- Sits between a freezing cylinder and the worm reducer that drives its beater. It must keep the two in line, keep the reducer's heat from the cylinder, and lead any leak from the shaft seal to a hose.
- Datum: the common axis. The two faces are 62 mm apart.
- Each face has a centring register, 60 mm in diameter and 3 mm high, and four M6 threads on a 75 mm circle. One of the cylinder's threads lies straight below the axis. The reducer's threads are blind, 11 mm deep, and turned 45° to the cylinder's.
- A 22.2 mm shaft turns through the middle.
- Torque between the faces: 25 N m, 45 N m at peak. A shelf carries the reducer's weight.
- The leak hose's barb has an M8 thread and points down.
- 60 a year.

Heat decides the material. Acetal conducts about 0.3 W/m K, so even with 70 K between the ends a waist of this size passes less than 1 W. It also turns cleanly to the fits that centring needs.

The shape is a spool. Each 95.25 mm flange has a 60.06 mm recess, 3.5 mm deep, that centres on the register without bottoming. Flanges are 13 mm thick: with a 3 mm washer, an M6 × 25 screw enters the thread by 9 mm, safe in an 11 mm blind hole.

The waist is 52 mm in diameter and leaves 36 mm between the flanges, room to insert a screw 29 mm long over its head and to turn it with a spanner. The cylinder's lowest screw must go in before the hose barb, which then stands in its way. Peak torque puts 45 / 0.0375 / 4 = 300 N on each screw.

The 32 mm bore clears the shaft by almost 5 mm. A tapped M8 hole through the waist's underside drains it.

CAD program (FreeCAD, mm):

```python
"""Drive spacer. The shaft's axis is z, and +y points down. The cylinder's face lies at z = 403, the reducer's at z = 465.

LEAK_TAIL alone is placed in the kiosk's axes, with y along the shaft and z up; only its y is used.
"""

import math
import FreeCAD as App
import Part
from FreeCAD import Vector

CLEAR = {2: 2.4, 2.5: 2.9, 3: 3.4, 4: 4.5, 5: 5.5, 6: 6.6, 8: 9}  # ISO 273 clearance holes


def rod(at, way, d, length):
    """A cylinder from a point, along a way."""
    return Part.makeCylinder(d / 2, length, at, way)


def ring(count, diameter, start=0):
    return [(diameter / 2 * math.cos(a), diameter / 2 * math.sin(a)) for a in (math.radians(start + 360 * k / count) for k in range(count))]


BACK = Vector(0, 1, 0)
ABOVE = Vector(0, 0, 1)
BELOW = Vector(0, 0, -1)


def at(x, y, z, way=ABOVE):
    """The place of a screw: under its head, with way pointing out of the work."""
    return Vector(x, y, z), way


def holes(places, d, deep):
    """Holes along the screws at these places, from under their heads."""
    return [rod(p, way * -1, d, deep) for p, way in places]


def revolved(*profile):
    """A turned shape from its (radius, height) corners, about the z axis."""
    points = [Vector(x, 0, z) for x, z in profile]
    face = Part.Face(Part.makePolygon(points + points[:1]))
    return face.revolve(Vector(0, 0, 0), Vector(0, 0, 1), 360)


FREEZER_Z = 1040
DRIVE_Y = (465, 537)
END_Y = 403
REGISTER = (60, 3)
DRIVE_PCD = 75
DRIVE_SPACER = (95.25, 52, 32)
SPACER_FLANGE = 13
END_BOLTS = [at(x, y, END_Y + SPACER_FLANGE) for x, y in ring(4, DRIVE_PCD)]
DRIVE_BOLTS = [at(x, y, DRIVE_Y[0] - SPACER_FLANGE, BELOW) for x, y in ring(4, DRIVE_PCD, 45)]
LEAK_TAIL = Vector(0, (END_Y + DRIVE_Y[0]) / 2, FREEZER_Z - DRIVE_SPACER[1] / 2)

(r, waist, inside), seat_r, deep = (d / 2 for d in DRIVE_SPACER), REGISTER[0] / 2 + 0.03, REGISTER[1] + 0.5
flange = [(inside, deep), (seat_r, deep), (seat_r, 0.5), (seat_r + 0.5, 0), (r, 0), (r, SPACER_FLANGE), (waist, SPACER_FLANGE)]
blank = revolved(*((x, END_Y + y) for x, y in flange), *((x, DRIVE_Y[0] - y) for x, y in flange[::-1]))
spacer = blank.cut(holes(END_BOLTS + DRIVE_BOLTS, CLEAR[6], SPACER_FLANGE))
spacer = spacer.cut(rod(Vector(0, 0, LEAK_TAIL.y), BACK, 8, r))

result = spacer
Part.show(result)
```
